Front and side walls for the base of a bench furnace, 300 a year. In mm from the bench (z = 0) and the base's centre, front at −y:
- Outside 350 (x) by 285 (y) to match the lid; z 15 to 235.
- A separate back fills the rear between x = ±157.
- The hot zone drops in from above and needs an opening of 314 by 257.
- Both sides: tube opening of radius 51.5 about y 0, z 235; captive M5 nuts (6.4 shank) at y ±24, z 105 and 131; captive M4 nuts (5.4 shank) at y ±48, z 188.
- Left side: M4 switch screws at y −128 and −108, z 196.
- Front: control window 201 by 71, centred on x 0, z 72.5; M3 latch-keeper screws at x ±5, z 220, adjustable by 3 in height.
- A hand on an arm puts 20 N·m on each side wall; ribs inside back it up there.

The walls can be one piece, but not a closed ring, which would be trapped round the brake's punch. So I fold one strip of 1.5 mm DC01 steel into front, two sides and two 18 mm returns at the rear. The returns end at x = ±157, where the back is welded in.

The top edge turns inward as a 13.5 mm rim. It stiffens the edge and leaves 323 by 258 mm clear, so the 257 mm hot zone passes with 0.5 mm a side. The rims are mitred and folded first, with 3.5 mm reliefs at the corners, and the seams are welded before powder coating.

All holes are laser cut in the flat. The keeper's two are upright slots, 3.4 mm wide with 3 mm of travel. Nothing needs a press tool, which suits 300 a year.

CAD program (CadQuery, mm):

```python
"""Base wrapper."""

import cadquery as cq

SIDES = (-1, 1)
CLEAR = {3: 3.4, 4: 4.5, 5: 5.5}
CLINCH = {4: (5.4, 7.9), 5: (6.4, 8.7)}  # shank, body
WIDTH = 350
DEPTH = 285
BASE_H = 220
SHEET = 1.5
FOOT_H = 15
PROUD = 1  # the fibre stands this far over each rim; its faces are rubbed down at fitting until they meet
AXIS_Z = FOOT_H + BASE_H + PROUD
RIM, NOTCH_R = 13.5, 50
BACK_W = 314  # welded in between the wrapper's returns
RELIEF, MITRE_GAP = 3.5, 0.3  # at the folded corners
TOP_FLANGE = 18
INSIDE_W, INSIDE_D = WIDTH - 2 * SHEET, DEPTH - 2 * SHEET
SCREW_LINE = 16  # screws of hinges, latch and keeper, from the parting
LATCH_PITCH = 10
KEEPER_SET = 3  # slots in which the latch's pull is set
COLLAR_SCREW = 48
SWITCH_Y = -118
SWITCH_Z = 7
SWITCH_PITCH = 20
SWITCH_SCREW_Y = 33
WINDOW_W, WINDOW_H, WINDOW_Z, WINDOW_DEEP = 201, 71, 72.5, 13
ARM_Z = 151
ARM_SCREW_Y, ARM_SCREW_Z = 24, (20, 46)
COLLAR_HOLES = [(s * COLLAR_SCREW, AXIS_Z - COLLAR_SCREW) for s in SIDES]
LATCH_HOLES = [(s * LATCH_PITCH / 2, AXIS_Z - SCREW_LINE) for s in SIDES]
SWITCH_HOLES = [(SWITCH_Y + s * SWITCH_PITCH / 2, AXIS_Z - SWITCH_Z - SWITCH_SCREW_Y) for s in SIDES]
ARM_HOLES = [(s * ARM_SCREW_Y, ARM_Z - z) for z in ARM_SCREW_Z for s in SIDES]


def rounded_block(width, depth, height, radius):
    return (
        cq.Workplane("XY", origin=(0, 0, FOOT_H))
        .rect(width, depth)
        .extrude(height)
        .edges("|Z")
        .fillet(radius)
    )


def mitred_flange(length, wide):
    end = length / 2 - MITRE_GAP
    fold = (
        cq.Workplane("YZ")
        .moveTo(0, -RELIEF)
        .lineTo(0, -2 * SHEET)
        .tangentArcPoint((-2 * SHEET, 0), relative=False)
        .lineTo(-wide, 0)
        .lineTo(-wide, -SHEET)
        .lineTo(-2 * SHEET, -SHEET)
        .tangentArcPoint((-SHEET, -2 * SHEET), relative=False)
        .lineTo(-SHEET, -RELIEF)
        .close()
        .extrude(length / 2 - RELIEF, both=True)
    )
    mitre = (
        cq.Workplane("XY")
        .polyline([(-end, 0), (wide - end, -wide), (end - wide, -wide), (end, 0), (0, end)])
        .close()
        .extrude(wide, both=True)
    )
    return fold.intersect(mitre)


def side_holes(points, d):
    """Holes through both side walls."""
    return cq.Workplane("YZ").pushPoints(points).circle(d / 2).extrude(WIDTH, both=True)


# The four walls, with mitred rims and tube notches
top = AXIS_Z - PROUD
part = rounded_block(WIDTH, DEPTH, BASE_H - RELIEF, 2 * SHEET).cut(
    rounded_block(INSIDE_W, INSIDE_D, BASE_H - RELIEF, SHEET)
)
for turn, length, out in ((0, WIDTH, DEPTH), (90, DEPTH, WIDTH), (180, WIDTH, DEPTH), (270, DEPTH, WIDTH)):
    flange = mitred_flange(length, RIM).translate((0, out / 2, top))
    part = part.union(flange.rotate((0, 0, 0), (0, 0, 1), turn))
part = part.cut(side_holes([(0, top)], 2 * (NOTCH_R + SHEET)))
part = part.cut(side_holes(COLLAR_HOLES, CLINCH[4][0]))

# Parts the welded-in back from the wrapper
part = part.cut(
    cq.Workplane("XY", origin=(0, DEPTH / 2, 0)).box(BACK_W, 2 * TOP_FLANGE, 4 * BASE_H)
)

# Window in the front
part = part.cut(
    cq.Workplane("XY", origin=(0, -DEPTH / 2, WINDOW_Z)).box(WINDOW_W, 2 * WINDOW_DEEP, WINDOW_H)
)

# Arm seats, lid switch and keeper
part = part.cut(side_holes(ARM_HOLES, CLINCH[5][0]))
part = part.cut(
    cq.Workplane("YZ", origin=(-INSIDE_W / 2, 0, 0))
    .pushPoints(SWITCH_HOLES)
    .circle(CLEAR[4] / 2)
    .extrude(2 * SHEET, both=True)
)
part = part.cut(
    cq.Workplane("XZ", origin=(0, -DEPTH / 2, 0))
    .pushPoints(LATCH_HOLES)
    .slot2D(KEEPER_SET + CLEAR[3], CLEAR[3], 90)
    .extrude(2 * SHEET, both=True)
)

result = part
```
